- Houses the plugs and a small circuit board on the side of a moving carriage. One design serves two sizes of carriage; 80 a year.
- Datum: y outward from the carriage's side, z from the cable chain's centre line, x along travel from the face where a separate lid closes the box.
- Carriage: M4 threads at x 15.5 and 23.5, z −25. Leads come out of its side between x −1 and 11.4, at z −2.7 to 2 on one size and z −13 to −9 on the other.
- Two M12 x 1 sockets face +x toward the chain, at y 20 and 37, z 0. Collars are 14.5 mm across; tails reach 8 mm inward.
- Board: 39 x 13.5 mm, 1.6 thick, on 3 mm spacers, two M2.5 screws 32 mm apart, with plugs 6.3 mm high.
- The power cable's earth core must end on metal here.
- A fixed panel passes underneath at z −39.5. The fixed clamps of the cable tray pass nearer, out to y 5.2: at z −31.5 on the smaller carriage and z −35 on the larger. On the smaller carriage the cable chain also lies underneath, from y 7.5 outward, with its end screws up to z −32.5.

Sockets, board and earth all need a solid wall, and the leads need a wide opening for hands and plugs. So the box is milled from one block of 6061, 28 x 46 x 39 mm, and left open on the lid side. The board and earth lug are fitted from there.

The end wall is 4 mm thick. It carries the M12 threads, the board's M2.5 threads and an M3 thread for the earth lug. The side and top walls are 2.5 mm.

The floor is 8 mm thick because the two M4 mounting screws run through it for 44.5 mm from head to carriage, outside the wiring space. The lid's two M3 screws go into the same floor.

The M4 heads sit on a milled flat, 8 mm wide and 1.5 mm deep, along z −25 from x 11.5 to 28. They are 7 mm across and reach down to z −28.5, but the outer side's 3 mm rounding starts at z −26. Without the flat they would lose nearly 40% of their seat, and the screws would bend. At its depth the rounding leaves metal down to z −28.6, just enough for the whole head.

One notch in the back wall, from z −13.5 to 2, meets the lead openings of both carriages, so one program makes all 80. The box ends at z −29, 10.5 mm above the passing panel but only 2.5 mm above the nearest tray clamps, so it can't grow downward.

The part in build123d (millimetres):

```python
"""Connector box."""

from types import SimpleNamespace as Sizes
from build123d import *

PITCH = {2: 0.4, 2.5: 0.45, 3: 0.5, 4: 0.7, 5: 0.8, 6: 1}  # ISO metric coarse
CLEAR = {2: 2.4, 2.5: 2.9, 3: 3.4, 4: 4.5, 5: 5.5, 6: 6.6}  # ISO 273
POWER_WAY = (13.8, 18.4)
SPACER_H = 3
JUNCTION_BOLTS = 32
JUNCTION_BOLT_Y = -3.4
JUNCTION_Z = -13.6
BOX_L = 28
BOX_W = 46
BOX_TOP = 10
BOX_BOTTOM = -29
BOX_LID = 7
BOX_WALL, BOX_FLOOR, BOX_END, BOX_PORTS, BOX_BOLTS, BOX_LID_BOLTS = 2.5, 8, 4, (20, 37), (15.5, 23.5), (4.5, 41.5)
BOX_NOTCH, LUG_AT = (-13.5, 2), (7.5, -2)
BOX_SEAT = 1.5  # depth of the flat under the M4 heads
M12 = Sizes(d=12, pitch=1, collar=14.5, tail=8, neck=10, plug=34, boot=9)  # IEC 61076-2-101
DOWN = (Align.CENTER, Align.CENTER, Align.MAX)
CUT = Mode.SUBTRACT
FACING = {"+z": (0, 0, 0), "-z": (180, 0, 0), "+x": (0, 90, 0), "-x": (0, -90, 0), "+y": (-90, 0, 0), "-y": (90, 0, 0)}


def spots(points, facing="+z"):
    """Places on a face, each with its z pointing out of the metal."""
    return [Location(point, FACING[facing]) for point in points]


def sunk(places, depth):
    return [place * Pos(0, 0, -depth) for place in places]


def drilled(places, diameter, depth):
    with Locations(*places):
        Cylinder(diameter / 2, depth, align=DOWN, mode=CUT)


def tapped(places, size, depth):
    """Blind threads, drilled two pitches deeper."""
    drilled(places, size, depth)
    drilled(places, size - PITCH[size], depth + 2 * PITCH[size])


def slab(xs, ys, zs, mode=Mode.ADD):
    with Locations(tuple(sum(span) / 2 for span in (xs, ys, zs))):
        Box(*(abs(span[1] - span[0]) for span in (xs, ys, zs)), mode=mode)


def outline(corners, plane=Plane.XY, mirrored=False):
    """A sketch through corners (a, b) or (a, b, radius); mirrored adds the other half."""
    if mirrored:
        corners = [*corners, *((-c[0], *c[1:]) for c in reversed(corners))]
    with BuildSketch(plane) as sketch:
        with BuildLine():
            Polyline(*(c[:2] for c in corners), close=True)
        make_face()
        for a, b, radius in (c for c in corners if len(c) == 3):
            fillet(sketch.vertices().sort_by_distance((a, b, 0))[0], radius)
    return sketch.sketch


def row(count, pitch):
    return [(k - (count - 1) / 2) * pitch for k in range(count)]


def box_spots(y):
    return spots(((x, y, BOX_BOTTOM + BOX_FLOOR / 2) for x in BOX_BOLTS), "+y")


def box_lid_spots(x):
    return spots(((x, y, BOX_BOTTOM + BOX_FLOOR / 2) for y in BOX_LID_BOLTS), "-x")


BOX_SOCKETS = spots(((BOX_L, y, 0) for y in BOX_PORTS), "+x")
EARTH_POINT = Location((BOX_L - BOX_END, *LUG_AT), FACING["-x"])
JUNCTION = Location(Plane((BOX_L - BOX_END - SPACER_H, BOX_W / 2, JUNCTION_Z), x_dir=(0, -1, 0), z_dir=(-1, 0, 0)))
JUNCTION_SPOTS = spots((x, JUNCTION_BOLT_Y, 0) for x in row(2, JUNCTION_BOLTS))


def box_section():
    return outline([(0, BOX_BOTTOM), (BOX_W, BOX_BOTTOM, 3), (BOX_W, BOX_TOP, 3), (0, BOX_TOP)], Plane.YZ)


low, high = BOX_BOTTOM + BOX_FLOOR, BOX_TOP - BOX_WALL
with BuildPart() as box:
    extrude(box_section(), BOX_L, dir=(1, 0, 0))
    room = [(BOX_WALL, low, 3.5), (BOX_W - BOX_WALL, low, 3.5), (BOX_W - BOX_WALL, high, 3.5), (BOX_WALL, high, 3.5)]
    extrude(outline(room, Plane.YZ), BOX_L - BOX_END, dir=(1, 0, 0), mode=CUT)
    slab((0, POWER_WAY[1] - BOX_LID), (0, BOX_WALL), BOX_NOTCH, CUT)  # meets the carriage's lead channels
    drilled(BOX_SOCKETS, M12.d, BOX_END)
    drilled([EARTH_POINT], 3, BOX_END)
    seat = [(BOX_BOLTS[0] - 4, BOX_BOTTOM), (BOX_BOLTS[0] - 4, low, 3.5), (BOX_L, low), (BOX_L, BOX_BOTTOM)]
    extrude(outline(seat, Plane.XZ.offset(-BOX_W)), BOX_SEAT, dir=(0, -1, 0), mode=CUT)  # the M4 heads would overhang the rounding
    drilled(box_spots(BOX_W), CLEAR[4], BOX_W)
    tapped(box_lid_spots(0), 3, 7.5)
    drilled([JUNCTION * spot for spot in sunk(JUNCTION_SPOTS, SPACER_H)], 2.5, BOX_END)

result = box.part
```
